Hips and knees of a walking exoskeleton each swing on a fixed shaft between two side plates.
- The plates are 3.04 mm thick and 32 mm apart, with reamed 15 mm holes.
- Between them sit two needle bearings' inner rings, 15 mm bore, with spacers that fill the 32 mm. The shaft must clamp plates, rings and spacers together.
- From the far side comes a cap with an M10 × 1 male thread and a flat head that bears on that plate. Its thread reaches 11.5 mm in from the plate's outer face.
- Up to 5.5 kN acts on one bearing, centred 8 mm from the middle, when the wearer stands on one leg.
- It must come out again for service.
- Quantity: 80 a year.

The cap brings its own head, so the shaft needs only one: 26 mm across and 3 mm thick, bearing on the near plate. The 15 mm body ends 0.5 mm under the far plate's outer face. The cap's head then meets the plate before the shaft, and the stack is really clamped.

The far end is threaded M10 × 1 inside. Beyond the thread come a short 9 mm bore and then a 7 mm one, which runs on through the head.

The threaded half is the weaker one. With the load on its bearing, the plate there carries 5.5 × 25.5 / 35 = 4.0 kN, 9.5 mm from the bearing's middle, so the moment is 38 N m. On a section of 15 mm outside and 10 mm inside, that is 143 MPa, below the roughly 240 MPa where 303 yields.

I choose 303 because it turns and taps cleanly and needs no plating on a bearing fit. Two 2 mm holes in the head take a pin spanner.

The model, in OpenSCAD:

```openscad
// Joint shaft.

$fn = 96;

eps = 0.01;

PLATE = 3.04;
LEAD_IN = 0.4;
CORE = 16;  // half width between the side plates
SKIN = CORE + PLATE;
JOINT_BEARING = [15, 28, 13];
SHAFT_HEAD = 26;
SHAFT_THREAD = 10;

SHAFT_R = JOINT_BEARING[0] / 2;
// corners [radius, z]
SHAFT_PROFILE = [
    [3.5, -SKIN - 2],
    [4.5, -SKIN - 3],
    [SHAFT_HEAD / 2 - 1, -SKIN - 3],
    [SHAFT_HEAD / 2, -SKIN - 2],
    [SHAFT_HEAD / 2, -SKIN],
    [SHAFT_R, -SKIN],
    [SHAFT_R, SKIN - 0.9],
    [SHAFT_R - LEAD_IN, SKIN - 0.5],
    [SHAFT_THREAD / 2, SKIN - 0.5],
    [SHAFT_THREAD / 2, 5],
    [4.5, 5],
    [4.5, 2],
    [3.5, 1.6]
];
PIN_SPANNER = [[-9.5, 0], [9.5, 0]];

// A through hole of diameter d, upwards from the origin.
module drilled(d, depth) {
    translate([0, 0, -eps])
        cylinder(d = d, h = depth + 2 * eps);
}

difference() {
    rotate_extrude()
        polygon(SHAFT_PROFILE);

    for (p = PIN_SPANNER)
        translate([p[0], p[1], -SKIN - 3])
            drilled(2, 3);
}
```
